In a walking toy robot the two thigh shells are the only link between hip and knee. Needed: the half that takes the screw heads, 20,000 a year, the same piece in both legs. From the hip axis, x is down, y backwards, z outwards from the seam.

- Two servos, half in each shell. Each is 20 mm wide, z to 15.5, from 10 mm before its axis, where its corners are rounded by 4 mm, to 28 mm beyond, with a lug (z ±3) holed 32 mm from the axis, 14 mm apart. One is on the hip axis, tail down. The other is on the knee axis at (50, 3), tail forward and 14° up. A 20 mm horn may come out at either axis.
- Other half: has a lip 1.2 mm high and threads in line with the lugs, for 2.2 x 16 mm screws.
- Hip and knee forks sweep from z 19.0. The shin's front edge is 17.5 mm below the knee axis.
- A light strip, 39 x 3 mm, lies in the front seam, with a 31 x 6 x 1.2 mm flange inside.
- Two flat leads enter behind the hip; one leaves behind the knee.
- Load: 2.4 N m from a stalled knee.

The shell must hold two servos in line and look finished, so it is ABS, injection moulded, with 2 mm walls. Its outside at z 17.7 stays 1.3 mm inside the forks.

The outline follows the servos: round at hip and knee, with a bulge in front for the knee servo's tail.

A stalled knee pushes on the lug with 2.4 N m / 32 mm = 75 N. Four bosses share it, two in each shell. In this half they are 7 mm thick and 12.7 mm long, and would bend at about 15 MPa even if these two took it all. Webs tie the knee servo's bosses to the wall. Collars round both cases, with 0.2 mm of play, keep the axes in place.

The shell's inside edge is rounded by 1 mm, for the hip servo's sake: at z 15.5 its case's corners reach 12.5 mm from the axis. A rounding of 2 mm, which would run even with the outside, leaves only 12.1 mm there, and the case would hold each half about 0.2 mm off the seam; 1 mm leaves 12.8 mm. The wall thins to 1.6 mm along that edge. The other half's designer is asked for the same 1 mm.

The same screws clamp the lugs and close the thigh. A rebate takes the other half's lip.

Half of the light strip's slot lies in the front seam, and two ribs back its flange, so it needs no glue. Notches with round noses let the leads through, two deep at the hip and one at the knee.

The model, in CadQuery:

```python
"""Thigh lid."""

import math
import cadquery as cq

WALL = 2.0
RIB = 1.4
DRAFT, BOSS_DRAFT = 1.0, 0.6
SHUT_OFF = 4.0  # an opening's edge leans by this where the mould's halves shut on each other along it
LIP_HEIGHT, LIP_PLAY = 1.2, 0.15
BELOW_SEAM = -2.0  # skins run on this far past the seam, for the lip
CLEAR_D, WELL_D = 2.4, 4.5  # holes for 2.2 mm tapping screws: shank, head
WELL_BOSS_D, WELL_FLOOR = 7.0, 2.0
CABLE_NOTCH = 7.0
NOTCH_DEPTH = 2.4
NOTCH_NOSE = 1.25
GRIP_X, GRIP_GAP = 8.0, 1.1  # ribs pinch the leads against a servo's flank
SERVO_HEAD = 10.0
SERVO_HALF_WIDTH, SERVO_HALF_DEPTH, SERVO_CORNER = 10.0, 15.5, 4.0
LUG_X = 32.0
LUG_Y = 7.0
LUG_HALF = 3.0
WINDOW_D, SEAT_PLAY, COLLAR_HEIGHT, COLLAR_END = 20.8, 0.2, 2.8, 17.0
LUG_HOLES = [(LUG_X, LUG_Y), (LUG_X, -LUG_Y)]
LEG_Y = 3.0
THIGH = 50.0
KNEE_SERVO_TILT = 14.0
LIMB_HALF = SERVO_HALF_DEPTH + 0.2 + WALL  # half the depth of a shell round a servo
THIGH_OUTLINE = [(0, 0, 15.5), (42, -3.8, 30), (54.5, -24.6, 12.5), (THIGH + 0.5, LEG_Y, 16.5), (25, 45, -30)]
THIGH_EDGE, THIGH_INSIDE_EDGE = 4.0, 1.0  # the inside edge clears the corners of the hip servo's case
PANEL_X, PANEL_LENGTH, PANEL_WIDTH, PANEL_RISE = 22.0, 60.0, 21.0, 0.5
STRIP_X, STRIP_LENGTH, STRIP_WIDTH = 22.5, 39.0, 3.0
STRIP_FLANGE = (31.0, 6.0, 1.2)
STRIP_FLANGE_X = -3.0
STRIP_RIBS = 12.5


def contour(circles, inset=0.0, z=0.0):
    """The wire round an outline's circles at height z, drawn in by inset."""
    normals = []
    for (ax, ay, ra), (bx, by, rb) in zip(circles, circles[1:] + circles[:1]):
        normals.append(math.atan2(by - ay, bx - ax) - math.acos((ra - rb) / math.hypot(bx - ax, by - ay)))

    def spot(k, angle):
        x, y, r = circles[k]
        return cq.Vector(x + (r - inset) * math.cos(angle), y + (r - inset) * math.sin(angle), z)

    edges = []
    for k, (start, end) in enumerate(zip(normals[-1:] + normals, normals)):
        sweep = (end - start) % math.tau - (math.tau if circles[k][2] - inset < 0 else 0)
        edges.append(cq.Edge.makeThreePointArc(spot(k, start), spot(k, start + sweep / 2), spot(k, end)))
        edges.append(cq.Edge.makeLine(spot(k, end), spot((k + 1) % len(circles), end)))
    return cq.Wire.assembleEdges(edges)


def oblong(width, height, r, x=0.0, y=0.0):
    """The outline of a rectangle with round corners."""
    return [(x + u * (width / 2 - r), y + v * (height / 2 - r), r) for u, v in ((-1, -1), (1, -1), (1, 1), (-1, 1))]


def slope(degrees):
    return math.tan(math.radians(degrees))


def pad(circles, root, tip, inset=0.0, draft=DRAFT, size_at=None):
    """An outline raised from root to tip, narrowing by its draft; true to size at the root, or at size_at."""
    way, size_at = math.copysign(1, tip - root), root if size_at is None else size_at
    return cq.Solid.makeLoft([contour(circles, inset + (z - size_at) * way * slope(draft), z) for z in (root, tip)], True)


def post(x, y, d, root, tip, draft=BOSS_DRAFT):
    """A round boss or core pin of diameter d at its tip."""
    foot, way, length = cq.Vector(x, y, tip), cq.Vector(0, 0, math.copysign(1, root - tip)), abs(root - tip)
    if draft:
        return cq.Solid.makeCone(d / 2, d / 2 + length * slope(draft), length, foot, way)
    return cq.Solid.makeCylinder(d / 2, length, foot, way)


def block(x=(-400, 400), y=(-400, 400), z=(-400, 400)):
    """A box between limits; open wherever none is given."""
    return cq.Solid.makeBox(max(x) - min(x), max(y) - min(y), max(z) - min(z), cq.Vector(min(x), min(y), min(z)))


def rib(x, y, root, tip):
    """A drafted rib that fills the limits x and y at its root."""
    lean = abs(tip - root) * slope(BOSS_DRAFT)
    ends = []
    for d, z in ((0, root), (lean, tip)):
        x0, x1, y0, y1 = min(x) + d, max(x) - d, min(y) + d, max(y) - d
        ends.append(cq.Wire.makePolygon([cq.Vector(*p, z) for p in ((x0, y0), (x1, y0), (x1, y1), (x0, y1))], close=True))
    return cq.Solid.makeLoft(ends, True)


def above(body, z=0.0):
    return body.intersect(block(z=(z, 400)))


def half_shell(skin, wall=WALL):
    """Half a housing from its skin, a function of the depth under the surface; its rim has a rebate."""
    rebate = skin((wall - LIP_PLAY) / 2).intersect(block(z=(-1, LIP_HEIGHT + 2 * LIP_PLAY)))
    return above(skin(0)).cut(rebate).cut(skin(wall))


def inside(skin, first, *others):
    """Bosses and ribs, cut off where they have run well into the wall."""
    body = cq.Workplane(obj=first)
    for other in others:
        body = body.union(other)
    return body.intersect(skin(1.3))


def screw_boss(x, y, tip):
    """The boss of a tapping screw, on the side of its head."""
    return post(x, y, WELL_BOSS_D, tip + 55, tip)


def screw_well(x, y, tip):
    """The sunk hole for a tapping screw's head and shank."""
    return [post(x, y, WELL_D, tip + 55, tip + WELL_FLOOR), post(x, y, CLEAR_D, tip + WELL_FLOOR + 1, tip, 0)]


def cable_notch(corner, x, y, leads=1):
    """The leads' way through a seam, near (x, y) on a round corner; the wall ends in a round nose on each side of it."""
    cx, cy, r = corner
    radius, depth = r - WALL / 2, leads * NOTCH_DEPTH
    middle = math.atan2(y - cy, x - cx)

    def spot(side, z, out=0):
        lean = (depth - z) * slope(SHUT_OFF)
        angle = middle + side * (CABLE_NOTCH / 2 + NOTCH_NOSE + lean) / radius
        reach = radius + out * (1.5 * WALL + 2 * lean)
        return cq.Vector(cx + reach * math.cos(angle), cy + reach * math.sin(angle), z)

    ends = [
        cq.Wire.makePolygon([spot(side, z, out) for side, out in ((-1, 1), (1, 1), (1, -1), (-1, -1))], close=True)
        for z in (-3, depth)
    ]
    gap = cq.Workplane(obj=cq.Solid.makeLoft(ends, True))
    for side in (-1, 1):
        nose = spot(side, 0)
        gap = gap.cut(post(nose.x, nose.y, 2 * (NOTCH_NOSE - 4 * slope(SHUT_OFF)), depth + 1, -4, SHUT_OFF))
    return gap


def lead_grip(flank):
    """A rib that pinches the leads against a servo's flank, and keeps a joint's pull off the plugs."""
    return rib((GRIP_X - RIB / 2, GRIP_X + RIB / 2), (flank * (SERVO_HALF_WIDTH + GRIP_GAP), flank * 22), LIMB_HALF, 2)


def servo_collar():
    """The low wall that locates a servo's case in a shell."""
    case = oblong(60, 2 * SERVO_HALF_WIDTH, SERVO_CORNER, 30 - SERVO_HEAD)
    low, high = LIMB_HALF - WALL - COLLAR_HEIGHT, LIMB_HALF + 1
    outer = pad(case, high, low, -SEAT_PLAY - RIB, BOSS_DRAFT, size_at=low)
    inner = pad(case, low - 1, high + 1, -SEAT_PLAY, BOSS_DRAFT, size_at=low)
    return outer.cut(inner).intersect(rib((-20, COLLAR_END), (-20, 20), high + 1, low - 1))


def servo_seat(skin, at):
    """What a shell gains for a servo: its collar and two bosses that clamp the fixing lug."""
    return inside(skin, servo_collar().moved(at), *(screw_boss(x, y, LUG_HALF).moved(at) for x, y in LUG_HOLES))


def horn_window():
    return post(0, 0, WINDOW_D, 30, LIMB_HALF - WALL - COLLAR_HEIGHT - 1, 0)


THIGH_SERVOS = [cq.Location(), cq.Location((THIGH, LEG_Y, 0), (0, 0, 1), -90 - KNEE_SERVO_TILT)]
THIGH_NOTCHES = [(THIGH_OUTLINE[0], -9, 11.5, 2), (THIGH_OUTLINE[3], THIGH + 5.5, LEG_Y + 15, 1)]  # corner, x, y, leads


def thigh_skin(depth):
    edge = THIGH_INSIDE_EDGE if depth == WALL else THIGH_EDGE - depth
    body = pad(THIGH_OUTLINE, BELOW_SEAM - depth, LIMB_HALF - depth, depth, size_at=0)
    return cq.Workplane(obj=body).faces(">Z").edges().fillet(edge)


def thigh_front():
    """The plane of the thigh's slanted front: X down along it from the hip, Z out of it."""
    lines = [edge for edge in contour(THIGH_OUTLINE).Edges() if edge.geomType() == "LINE"]
    face = max(lines, key=lambda edge: edge.Length() * (edge.Center().y < 0))
    start, end = sorted((face.startPoint(), face.endPoint()), key=lambda point: point.x)
    along = (end - start).normalized()
    return cq.Location(cq.Plane(start, along, cq.Vector(along.y, -along.x, 0)))


def strip_slot():
    return pad(oblong(STRIP_LENGTH, STRIP_WIDTH, 1, STRIP_X), -4, 2, -LIP_PLAY, 0).moved(thigh_front())


def strip_ribs():
    """They reach round the strip's flange, and back it against a finger."""
    _, width, thick = STRIP_FLANGE
    spots = [STRIP_X + STRIP_FLANGE_X + side * STRIP_RIBS for side in (-1, 1)]
    room = block(y=(0, WALL + thick + 0.2), z=(-1, width / 2 + 0.2))
    at = thigh_front() * cq.Location((0, 0, 0), (1, 0, 0), -90)
    return [rib((x - RIB / 2, x + RIB / 2), (0, 6.3), LIMB_HALF, 0.2).cut(room).moved(at) for x in spots]


half = half_shell(thigh_skin)

panel = cq.Workplane("XZ", origin=(PANEL_X, -5, 0)).slot2D(PANEL_LENGTH, PANEL_WIDTH).extrude(55)
half = half.union(above(thigh_skin(-PANEL_RISE).intersect(panel).cut(thigh_skin(0.4))))

for at in THIGH_SERVOS:
    half = half.union(servo_seat(thigh_skin, at))
half = half.union(inside(thigh_skin, lead_grip(1), *strip_ribs()))

# webs from the knee servo's bosses to the wall
webs = [rib((x, x + 12), (y - 1.8, y + 1.8), LIMB_HALF, LUG_HALF + 0.5).moved(THIGH_SERVOS[1]) for x, y in LUG_HOLES]
half = half.union(inside(thigh_skin, *webs))

for at in THIGH_SERVOS:
    half = half.cut(horn_window().moved(at))
    for x, y in LUG_HOLES:
        for hole in screw_well(x, y, LUG_HALF):
            half = half.cut(hole.moved(at))

half = half.cut(strip_slot())
for notch in THIGH_NOTCHES:
    half = half.cut(cable_notch(*notch))

result = half
```
